We need the upright mast that a drill floor robot's carriage climbs. Measure from the turntable's top face, on which it stands and to which it is joined for good. A cap closes it at 1,964 mm; the cap's two tabs hang inside, against the left and right walls, 275.4 mm across their outer faces, and take M16 bolts at 1,926 mm, 97 mm either side of the middle.

The carriage runs on 6 mm wear strips, two on each of four faces, with their outer faces 312 mm apart both ways. The strips are centred 87 mm either side of each face's middle and held by M6 × 16 countersunk screws every 250 mm: from 79 to 1,579 mm on the left and right faces, from 134 to 1,634 mm on front and rear. The worst bending moment is 78 kN·m, in the fore-and-aft direction. Outdoors, with mud and hose-down. 40 a year.

Strips 312 mm apart and 6 mm thick leave a body 300 mm square, which is a stock size of box tube. I saw it from S355 tube, 1,964 mm long, and weld it to the turntable.

The wall is 12 mm. That gives a section modulus of about 1.22 million mm³, so 78 kN·m makes 64 MPa, far below the 355 MPa yield. The wall also has to hold the strips: an M6 × 16 screw through a 6 mm strip reaches 10 mm into it, enough thread without nuts that nobody could reach inside a closed tube.

The strips lie near the corners, so the pads press close to the side walls and not on the middle of a flat one. All strip holes are drilled straight through opposite walls in line. The four 17.5 mm holes near the top leave the M16 cap bolts some play to find the tabs.

The part in build123d (millimetres):

```python
"""Column."""

from build123d import *

TABLE_TOP = 136
COLUMN = 300
COLUMN_WALL = 12
COLUMN_TOP = 2100
STRIP_X = 87
STRIP_TOP = 1750
FACE_STRIP_TOP = 1805  # the front and rear strips carry the arm's moment
CAP_BOLT_X, CAP_BOLT_Z = 97, 2062
X = Vector(1, 0, 0)
Y = Vector(0, 1, 0)
ON_FLOOR = (Align.CENTER, Align.CENTER, Align.MIN)


def rod(d, start, way, length, mode=Mode.ADD):
    """A round bar, or with SUBTRACT a hole, from a point along a direction."""
    with Locations(Location(Plane(start, z_dir=way))):
        Cylinder(d / 2, length, align=ON_FLOOR, mode=mode)


def box_section(w, h, wall):
    with BuildSketch() as section:
        RectangleRounded(w, h, 2 * wall)
        RectangleRounded(w - 2 * wall, h - 2 * wall, wall, mode=Mode.SUBTRACT)
    return section.sketch


def strip_screws(top):
    return [top - 35 - 250 * k for k in range(7)]


with BuildPart() as column:
    extrude(box_section(COLUMN, COLUMN, COLUMN_WALL), COLUMN_TOP - TABLE_TOP)
    for x in (-1, 1):
        for z in strip_screws(STRIP_TOP):
            rod(6, (x * STRIP_X, -COLUMN, z - TABLE_TOP), Y, 2 * COLUMN, Mode.SUBTRACT)
        for z in strip_screws(FACE_STRIP_TOP):
            rod(6, (-COLUMN, x * STRIP_X, z - TABLE_TOP), X, 2 * COLUMN, Mode.SUBTRACT)
        rod(17.5, (x * CAP_BOLT_X, -COLUMN, CAP_BOLT_Z - TABLE_TOP), Y, 2 * COLUMN, Mode.SUBTRACT)

result = column.part
```
